- Grip a car battery's negative post and pass 200 A to a copper bar.
- Post: 17.9 mm at the foot, taper 1 in 9, sometimes 0.3 mm smaller. The clamp must wedge on both and not go below the foot.
- Datum: the post's axis and the bar's underside; x forward, y left, z up.
- The bar is 20 mm wide and 4 mm thick and runs forward at y -14.5. Its end is at x 20.5 on its centreline, cut 20° off square with the left side nearer the post. It has a 4 mm hole at x 27. The two are brazed.
- Bolt: M6 x 30, square head 10 x 10 x 4 mm, nut 10 mm across flats. One spanner, 6 N m, about 5 kN.
- Room: another conductor passes 16 mm from the axis at front left; a plastic housing begins at x 35.4, but to the left of a line from (20, 3) to (28, -3) it begins at x 20; 25 mm is free behind.
- Under-bonnet air and acid mist. 200,000 a year.

A ring, two jaws and a solid arm to the bar suit a hot forging, and brass CW617N forges well, conducts and springs back. It is tinned against the acid.

The taper settles the bore: 17.6 mm at the underside seats 0.3 x 9 = 2.7 mm above the foot of a full-size post, and just at the foot of a small one. The ring is 14 mm high and set 0.8 mm towards the jaws, so it is thinnest at its back, beside the tail, where it must bend. The slit is 3 mm wide.

A shoulder stands 0.3 mm from the bolt's square head and keeps it from turning. The far jaw is raised to carry the nut.

The tail leaves at 27° to reach the bar. A rebate 4 mm deep sets the bar flush with the ring, and a tapered peg locates it for brazing. About 18 x 5.5 mm of brass remains above it: 2 A/mm².

One parting plane and 3° of draft suit the dies; bore, hole, slit and seats are machined.

The model, in FreeCAD:

```python
"""Post clamp."""

import math

import FreeCAD as App
import Part
from FreeCAD import Vector

WIDTH = 90
MID = WIDTH / 2
BAR_X0 = 19
BATTERY_END_Z = -24.5
END_SLANT = 20
POST_D, POST_TAPER = 17.9, 1 / 9  # EN 50342-2 negative post
POST_RISE = 2.7  # the ring sits so far above the post's foot, and so still wedges on a post that is 0.3 under size
BORE_D = POST_D - POST_RISE * POST_TAPER
POST_AT = (23, 59.5, -45)
RING_X, RING_R, RING_H, PARTING, FORGE_DRAFT = -0.8, 13, 14, 7, 3  # the ring is thinnest at its back, where it bends
NECK_L, NECK_W, NECK_R, NECK_BLEND = 11, 24, 2, 0.5
JAW_L, JAW_ROOT, JAW_W, JAW_Z0, JAW_Z1, PAD_Z, SLIT = 19.5, 8.5, 20, 6, 15, 16, 3
TAIL_L, TAIL_W, TAIL_ANGLE, TAIL_Z0, TAIL_Z1 = 34, 18, -27, 1, 9.5
PEG_Z, PEG_HOLE, PEG_H, BRAZE_GAP = -18, 4, 2.5, 0.1
BOLT_X = -14.5
BOLT_Z = 10.5
BOLT_HOLE = 6.4
HEAD_W = 10
HEAD_SHOULDER, NUT_SHOULDER = BOLT_X + HEAD_W / 2 + 0.3, -7
UP = Vector(0, 0, 1)


# An outline is a list of arcs (u, v, radius, angle0, angle1), joined by lines.
# The angles are those of the outward normal; a hollow arc has a negative radius.


def span(u0, u1, v0, v1, r):
    """A rounded rectangle given by its edges."""
    return [
        (u1 - r, v1 - r, r, 0, 90),
        (u0 + r, v1 - r, r, 90, 180),
        (u0 + r, v0 + r, r, 180, 270),
        (u1 - r, v0 + r, r, 270, 360),
    ]


def ring_outline():
    """The ring's back and its neck."""
    end_u = RING_X + RING_R * math.cos(math.radians(100))
    end_v = RING_R * math.sin(math.radians(100))
    side = math.pi / 2 + math.atan2(end_v - NECK_W / 2, end_u + NECK_L)
    reach = (-NECK_L - RING_X) * math.cos(side) + NECK_W / 2 * math.sin(side)
    back = side + math.acos((reach + NECK_BLEND) / (RING_R + NECK_BLEND))
    blend_u = RING_X + (RING_R + NECK_BLEND) * math.cos(back)
    blend_v = (RING_R + NECK_BLEND) * math.sin(back)
    neck_u = NECK_R - NECK_L
    neck_v = NECK_W / 2 - NECK_R * (1 + math.cos(side)) / math.sin(side)
    side, back = math.degrees(side), math.degrees(back)
    return [
        (RING_X, 0, RING_R, -back, back),
        (blend_u, blend_v, -NECK_BLEND, back, side),
        (neck_u, neck_v, NECK_R, side, 180),
        (neck_u, -neck_v, NECK_R, 180, 360 - side),
        (blend_u, -blend_v, -NECK_BLEND, 360 - side, 360 - back),
    ]


def on_arc(arc, angle, inset, z):
    """A point of an outline's arc, after the outline has shrunk by the inset."""
    u, v, r = arc[:3]
    a = math.radians(angle)
    return Vector(u + (r - inset) * math.cos(a), v + (r - inset) * math.sin(a), z)


def drafted(outline, z0, parting, z1, draft, r):
    """A body that tapers both ways from its parting plane."""
    faces = []
    for z in (z1, z0):
        inset = abs(z - parting) * math.tan(math.radians(draft))
        rim = []
        for arc, following in zip(outline, outline[1:] + outline[:1]):
            u, v, _, a0, a1 = arc
            start = on_arc(arc, a0, inset, z)
            middle = on_arc(arc, (a0 + a1) / 2, inset, z)
            end = on_arc(arc, a1, inset, z)
            slope = Part.LineSegment(on_arc(arc, a0, 0, parting), start).toShape()
            faces.append(slope.revolve(Vector(u, v, 0), UP, a1 - a0))
            rim.append(Part.Arc(start, middle, end).toShape())

            after = on_arc(following, following[3], inset, z)
            if end.distanceToPoint(after) > 1e-6:
                foot = on_arc(arc, a1, 0, parting)
                foot_after = on_arc(following, following[3], 0, parting)
                faces.append(Part.Face(Part.makePolygon([foot, foot_after, after, end, foot])))
                rim.append(Part.LineSegment(end, after).toShape())
        faces.append(Part.Face(Part.Wire(rim)))
    skin = Part.Compound(faces)
    skin.sewShape()
    body = Part.makeSolid(skin.Shells[0])
    levels = [e for e in body.Edges if min(abs(e.CenterOfMass.z - z0), abs(e.CenterOfMass.z - z1)) < 1e-4]
    return body.makeFillet(r, levels)


def join(body, other, r):
    """Fuse two bodies and fillet the edges where they meet."""
    joined = body.fuse(other)
    old = Part.Compound(body.Edges + other.Edges)
    seam = []
    for e in joined.Edges:
        middle = e.valueAt((e.FirstParameter + e.LastParameter) / 2)
        if Part.Vertex(middle).distToShape(old)[0] > 1e-4:
            seam.append(e)
    return joined.makeFillet(r, seam)


def clamp_forging():
    """Ring, jaw lug and tail as they leave the dies, with stock on the lug's sides."""
    forging = drafted(ring_outline(), 0, PARTING, RING_H, FORGE_DRAFT, 1.2)
    tail = drafted(span(0, TAIL_L, -TAIL_W / 2, TAIL_W / 2, 5), TAIL_Z0, PARTING, TAIL_Z1, FORGE_DRAFT, 0.8)
    forging = join(forging, tail.rotated(Vector(0, 0, 0), UP, TAIL_ANGLE), 1.5)

    # A rebate and a peg under the tail locate the battery bar
    y, lap = MID - POST_AT[1], POST_AT[0] - BAR_X0
    corners = [(-0.25, 0), (TAIL_L, 0), (TAIL_L, lap), (0, lap), (-0.25, 0)]
    rebate = Part.Face(Part.makePolygon([Vector(u, -TAIL_W, v) for u, v in corners]))
    rebate = rebate.extrude(Vector(0, 2 * TAIL_W, 0))
    rebate.Placement = App.Placement(
        Vector(BATTERY_END_Z - POST_AT[2] - BRAZE_GAP, y, 0), App.Rotation(UP, END_SLANT)
    )
    forging = forging.cut(rebate)
    peg_at = Vector(PEG_Z - POST_AT[2], y, lap - PEG_H)
    forging = forging.fuse(Part.makeCone(PEG_HOLE / 2 - 0.35, PEG_HOLE / 2 - BRAZE_GAP, PEG_H, peg_at))

    jaw = span(-JAW_L, -JAW_ROOT, -JAW_W / 2 - 0.8, JAW_W / 2 + 0.8, 1.6)
    forging = join(forging, drafted(jaw, JAW_Z0, PARTING, JAW_Z1, FORGE_DRAFT, 0.9), 1)

    # The far jaw is raised to carry the nut.
    raised = span(0.6 - JAW_L, -0.6 - JAW_ROOT, 0.5, JAW_W / 2 + 0.2, 1.2)
    return forging.fuse(drafted(raised, JAW_Z1 - 3, JAW_Z1 - 1, PAD_Z, FORGE_DRAFT, 0.8))


clamp = clamp_forging()
clamp = clamp.cut(Part.makeCone(BORE_D / 2, (BORE_D - PAD_Z * POST_TAPER) / 2, PAD_Z))

# Slit, and the seats of head and nut; the near shoulder keeps the head from turning.
for x1, y0, y1 in (
    (0, -SLIT / 2, SLIT / 2),
    (HEAD_SHOULDER, -RING_R, -JAW_W / 2),
    (NUT_SHOULDER, JAW_W / 2, RING_R),
):
    clamp = clamp.cut(Part.makeBox(x1 + 30, y1 - y0, PAD_Z, Vector(-30, y0, 0)))

clamp = clamp.cut(Part.makeCylinder(BOLT_HOLE / 2, 2 * RING_R, Vector(BOLT_X, -RING_R, BOLT_Z), Vector(0, 1, 0)))

result = clamp
Part.show(result)
```
